A bench press closes a heated band round a mug that lies on its side. Two upright plates, one at each end of the mug, carry the closing force. Datum: the plate's lower corner at the clamp's end, on the base; x runs along the plate, z up, in mm.

- Bars 12 mm square, tapped M5 in their ends, meet the plate at (6, 6), (93, 6), (171, 6), (244, 6), (6, 90), (46, 90), (205, 122) and (244, 122). The bar at x = 205 has a second place at x = 216.5.
- Mugs up to 90 mm in diameter enter endways near (158, 77), their handle upright.
- The heater's underside, 22 mm above the base, has an ear that passes through the plate and shifts about 15 mm towards greater x on closing.
- Load: 300 N per plate at z = 126, forcing the bars at x = 6 and 46 away from the one at 205, 40 times a day.
- 6,000 a year.

The mug needs a hole through the plate and its handle a gap above it, so the plate becomes a C that the load tries to open. The opening joins two circles, of radius 56 and 53 mm, with centres 16 mm apart in x to follow the heater's shift. Its flat bottom at z = 17.5 lies 4.5 mm below the open heater's ear. A 76.5 mm gap in the top edge lets the handle in.

The weakest section lies below the opening, at the screw hole at x = 171. There 300 N x 116 mm on about 1,490 mm⁴ gives some 230 MPa at the lower edge. S355 sheet of 4 mm bears that with a factor of 1.5; 2.5 mm would yield.

The outline is laser cut, with its corners rounded for the powder coat. All holes are 5.5 mm, wider than the sheet is thick. One at (216.5, 122) gives the movable bar its second place. Two more near the lower edge are spare.

The part in FreeCAD (millimetres):

```python
"""Side plate, drawn lying flat: y here is the brief's z, and z runs through the sheet."""

import math

import FreeCAD as App
import Part
from FreeCAD import Vector

SIDE_L, SIDE_H, SIDE_LOW, SIDE_KINK = 250, 128, 103, 59
THROAT = (122.5, 199)  # the gap in the top edge
SIDE_T = 4
OPENING = [((160.5, 73.5), 56), ((176.5, 70.5), 53)]
BAR = 12
FLOOR_BARS, TIE_BARS, CLAMP_BARS, HEATER_BAR, STAY_BAR = (6, 244), (93, 171), (6, 46), 205, 244
LOW_Z, CLAMP_BAR_Z, TOP_Z = BAR / 2, 90, SIDE_H - BAR / 2
SIDE_SCREWS = [*[(x, LOW_Z) for x in FLOOR_BARS + TIE_BARS], *[(x, CLAMP_BAR_Z) for x in CLAMP_BARS], (HEATER_BAR, TOP_Z), (STAY_BAR, TOP_Z)]
SPARE_HOLES = [(51, LOW_Z), (133.5, LOW_Z), (216.5, TOP_Z)]  # the heater bar goes to the last one for mugs of 86 to 90
CLEAR = {3: 3.4, 4: 4.5, 5: 5.5, 8: 9}

(left, left_r), (right, right_r) = OPENING
# heights at which the throat runs into the round opening
left_y = left[1] + math.sqrt(left_r**2 - (THROAT[0] - left[0]) ** 2)
right_y = right[1] + math.sqrt(right_r**2 - (THROAT[1] - right[0]) ** 2)


def upright_edges(shape):
    return [e for e in shape.Edges if abs(e.tangentAt(e.FirstParameter).z) > 0.99]


outside = Part.makePolygon([
    Vector(THROAT[0], left_y, 0),
    Vector(THROAT[0], SIDE_H, 0),
    Vector(SIDE_KINK, SIDE_H, 0),
    Vector(0, SIDE_LOW, 0),
    Vector(0, 0, 0),
    Vector(SIDE_L, 0, 0),
    Vector(SIDE_L, SIDE_H, 0),
    Vector(THROAT[1], SIDE_H, 0),
    Vector(THROAT[1], right_y, 0),
])
right_bottom = Vector(right[0], right[1] - right_r, 0)
left_bottom = Vector(left[0], left[1] - left_r, 0)
opening = [
    Part.Arc(Vector(THROAT[1], right_y, 0), Vector(right[0] + right_r, right[1], 0), right_bottom).toShape(),
    Part.LineSegment(right_bottom, left_bottom).toShape(),
    Part.Arc(left_bottom, Vector(left[0] - left_r, left[1], 0), Vector(THROAT[0], left_y, 0)).toShape(),
]
plate = Part.Face(Part.Wire(outside.Edges + opening)).extrude(Vector(0, 0, SIDE_T))

plate = plate.makeFillet(
    6,
    [e for e in upright_edges(plate) if e.CenterOfMass.x < 1 and e.CenterOfMass.y > 1],
)
plate = plate.makeFillet(
    1.5,
    [
        e
        for e in upright_edges(plate)
        if round(e.CenterOfMass.x, 1) in (*THROAT, SIDE_L) or e.CenterOfMass.y < 1
    ],
)
holes = [
    Part.makeCylinder(CLEAR[5] / 2, SIDE_T + 2, Vector(x, y, -1))
    for x, y in SIDE_SCREWS + SPARE_HOLES
]
plate = plate.cut(holes)

result = plate
Part.show(result)
```
